Thin formed ABS side panels, each under 1 kg, hang on the steel walls of two hospital carts by four small brackets apiece, which adds up to 960 brackets a year. Each is bonded to the panel's flat inner face and bears on a wall that stands square to it; the fixing point in the wall lies 13.1 mm from the panel's inner face, and is either an M4 thread or a 4 mm pin that stands out 7 mm. Only the open rear of the cart gives access, so the screw runs square to the wall, along the panel. On one of the carts the panel's rear edge turns in across that line, so there a ball-end driver comes in 20° off it, with its handle toward the cart's middle. No screw may show outside.

The bracket needs a broad face for glue and a tongue for the screw. It is printed in ABS, like the panel, so one glue suits both. It stands on its flat bottom without supports, and many fit on one plate, which spares a mould.

The bonded pad is 44 × 30 mm and 5 mm thick, 1,320 mm² of glue for a quarter of a light panel. From it a tongue 22 mm wide and 8 mm thick reaches out to 24 mm. Its 4.5 mm hole sits 13.1 mm from the bonded face and takes an M4 screw or slides over the pin.

The screw's head has 4.6 mm to the pad, enough for the driver. The layers lie parallel to the tongue, so a pull on the panel runs along them and doesn't peel them apart.

CAD program (CadQuery, mm):

```python
"""Panel block. Bonded behind a formed panel by its face x = 0; the screw runs along z."""

import cadquery as cq

FORMED_WALL = 2.9
CLEARANCE = {3: 3.4, 4: 4.5, 5: 5.5, 6: 6.6, 8: 9, 10: 11}
BODY_HALF = 130
FIX_X = 114
BLOCK = (24, 30, 22)  # bonded block on a formed panel

BLOCK_HOLE = BODY_HALF - FORMED_WALL - FIX_X  # from the block's bonded face

piece = (
    cq.Workplane("XY")
    .box(5, 2 * BLOCK[2], BLOCK[1], centered=(False, True, False))
    .union(cq.Workplane("XY").box(BLOCK[0], BLOCK[2], 8, centered=(False, True, False)))
    .faces("<Z")
    .workplane(origin=(BLOCK_HOLE, 0, 0))
    .hole(CLEARANCE[4], 8)
)

result = piece
```
